A motor controller sits in a low case on a robot's deck. This is the lower half. Datum: the case's middle, on the deck; x across, y along, in mm.

- Cover: closes the top and both y ends. It is 134 wide and 174 long, its top's underside is 51.5 up, and its inner corners have a 2 radius. Its feet need support out to y ±105, with M4 screws at (-47,±96) and (51,±96).
- Controller: 350 g, flat plate, M4 screws at (-45,±70) and (25,±70), into the deck.
- Deck: ends at x 37, so the case overhangs it.
- Cables: come up at (-20,-48) through a grommet with a 48 flange.
- The cover also carries a 0.6 kg converter.
- Outdoors in dry weather, dusty.
- Five a year.

The cover closes the top and ends, so the base needs only a floor and two sides. One U-shaped fold does that. It is laser cut from 1.5 mm 5052, which takes a 2 mm bend, and then powder coated. At five a year nothing here would repay a press tool.

The sides stand 51.2 mm high, 0.3 mm under the cover's top, so the cover settles on its feet and not on the walls. They are 167 mm long and stop 2 mm short of the cover's ends at each side, clear of its bend radius.

The floor runs on as a tongue 120 mm wide to y ±105. It lies under the cover's feet and supports them past the deck's edge, where two of the screws need nuts. A 50 mm hole clears the grommet's flange. The controller's four screws pass through the floor into the deck, so they hold the base as well.

CAD program (CadQuery, mm):

```python
"""Case base."""

import cadquery as cq

CASE_T = 1.5
CASE = dict(wide=134, long=174, high=53, t=CASE_T, bend=2, foot=18, feet=(-47, 51), fixings=[(-45, -70), (25, -70), (-45, 70), (25, 70)], hole=(-20, -48), way=50)
CLEAR = {2: 2.4, 3: 3.4, 4: 4.5, 5: 5.5, 6: 6.6, 8: 9, 12: 12.5}
UP = (True, True, False)


def case_base_fold(inner):
    """Folded sheet: a floor with a wall up each long side."""
    wide, t, bend = CASE["wide"], CASE["t"], CASE["bend"]
    high = CASE["high"] - t - 0.3
    space = (
        cq.Workplane("XY", origin=(0, 0, t))
        .box(wide - 2 * t, inner + 2, high, centered=UP)
        .edges("|Y and <Z")
        .fillet(bend)
    )
    return (
        cq.Workplane("XY")
        .box(wide, inner, high, centered=UP)
        .edges("|Y and <Z")
        .fillet(bend + t)
        .cut(space)
    )


def case_feet():
    return [(x, k * (CASE["long"] + CASE["foot"]) / 2) for x in CASE["feet"] for k in (-1, 1)]


inner = CASE["long"] - 2 * (CASE["t"] + CASE["bend"])
floor = cq.Workplane("XY").box(
    CASE["wide"] - 4 * (CASE["t"] + CASE["bend"]),
    CASE["long"] + 2 * CASE["foot"],
    CASE["t"],
    centered=UP,
)
base = (
    case_base_fold(inner)
    .union(floor)
    .copyWorkplane(cq.Workplane("XY"))
    .pushPoints(CASE["fixings"] + case_feet())
    .circle(CLEAR[4] / 2)
    .cutBlind(CASE["t"])
    .copyWorkplane(cq.Workplane("XY"))
    .pushPoints([CASE["hole"]])
    .circle(CASE["way"] / 2)
    .cutBlind(CASE["t"])
)

result = base
```
